To reach the valves inside a control box, a fitter must be able to open its rear and right side without disturbing any tube. One cover should close both.

Datum: the column's axis, x to the right and y to the rear, with heights from the floor's underside. The box is 201 mm high. Its welded flanges end at y 83.5 and at x 66.5, and may be slightly out of place. They take M4 screws at x ±52 in the rear and at y -53 on the right, all at heights 13 and 188. The left wall's inner face is at x -66.5. The front cover ends at y -61. A solar panel can stand as near as y 98.5.

A warning whistle inside, at x -30 and height 169, must be heard. No load; wet wiping; 40 a year.

The cover carries nothing, so 1.5 mm stainless 304 is stiff enough once it is folded. It is laser cut and bent once, into an L that closes the rear and most of the right side. A single bend also lets it come away diagonally, clear of the tubes.

The outside lies at y 85, which leaves 13.5 mm to the panel, enough for low screw heads. The rear face starts 0.5 mm from the left wall. The side leg is 145.5 mm long and ends 0.5 mm from the front cover, so neither traps the other.

Six 5 mm holes take the M4 screws and allow for the scatter of the flanges. Behind the whistle are five upright slots, 20 x 3 mm at a pitch of 7 mm. They let the sound out, and are too narrow for a finger to reach the valves.

The model, in build123d:

```python
"""Rear cover.

The origin is on the column's axis in x, on the inside of the rear face (y 83.5 in the box) and at half the box's height (100.5).
x runs to the right, y down and z to the rear. BOX_Z and the height in SOUND_AT count from a level 352 below the floor's underside.
"""

from build123d import *

SIDES = (-1, 1)
PX = (1, 0, 0)
PY = (0, 1, 0)
PZ = (0, 0, 1)
BOX_W = 136
BOX_BACK = 85
BOX_Z = 352
BOX_H = 201
SKIN_T = 1.5
BEND_R = 2
TRAY_W = BOX_W - 2 * SKIN_T
TRAY_BACK = BOX_BACK - SKIN_T
FLANGE_HOLE = 13
SEAM_Y, SEAM_GAP = -61, 0.5  # where the front cover meets the left wall and this cover; both covers carry nothing, and come off with all tubes in place
COVER_EDGE, COVER_FLANGE = SEAM_GAP - TRAY_W / 2, BOX_BACK - SEAM_Y - SEAM_GAP
SIDE_SCREW_Y, REAR_SCREW_X, BOX_HOLE = ((-70, -53, 62), (-70, -53)), 52, 5  # left wall, right wall; the holes take up the welding's scatter
SOUND_SLOT, SOUND_SLOTS, SOUND_PITCH, SOUND_AT = (20, 3), 5, 7, (-30, 518)  # in the rear cover, behind the whistle
COVER_SCREW_Y = SIDE_SCREW_Y[1][1]
COVER_ROWS = [s * (BOX_H / 2 - FLANGE_HOLE) for s in SIDES]


def flange_section(plane, height, t):
    """One bend and its flange: the heel is at the plane's origin, the sheet lies toward -x, the flange rises along y."""
    with BuildSketch(plane) as section:
        with Locations((-BEND_R - t, BEND_R + t)):
            Circle(BEND_R + t)
            Circle(BEND_R, mode=Mode.SUBTRACT)
            Rectangle(height, height, align=(Align.MIN, Align.MAX), mode=Mode.INTERSECT)
            with Locations((BEND_R, 0)):
                Rectangle(t, height - BEND_R - t, align=(Align.MIN, Align.MIN))
    return section.sketch


def sound_slots():
    with BuildSketch() as slots:
        with Locations((SOUND_AT[0], BOX_Z + BOX_H / 2 - SOUND_AT[1])), GridLocations(SOUND_PITCH, 0, SOUND_SLOTS, 1):
            SlotOverall(*SOUND_SLOT, rotation=90)
    return slots.sketch


with BuildPart() as cover:
    extrude(flange_section(Plane((BOX_W / 2, 0, SKIN_T), PX, PY), COVER_FLANGE, SKIN_T), BOX_H / 2, both=True)
    with Locations((COVER_EDGE, 0)):
        Box(BOX_W / 2 - BEND_R - SKIN_T - COVER_EDGE, BOX_H, SKIN_T, align=(Align.MIN, Align.CENTER, Align.MIN))
    for y in COVER_ROWS:
        with Locations(*((s * REAR_SCREW_X, y, SKIN_T) for s in SIDES), Plane((BOX_W / 2, y, COVER_SCREW_Y - TRAY_BACK), z_dir=PX)):
            Hole(BOX_HOLE / 2, SKIN_T)
    extrude(sound_slots(), SKIN_T, dir=PZ, mode=Mode.SUBTRACT)

result = cover.part
```
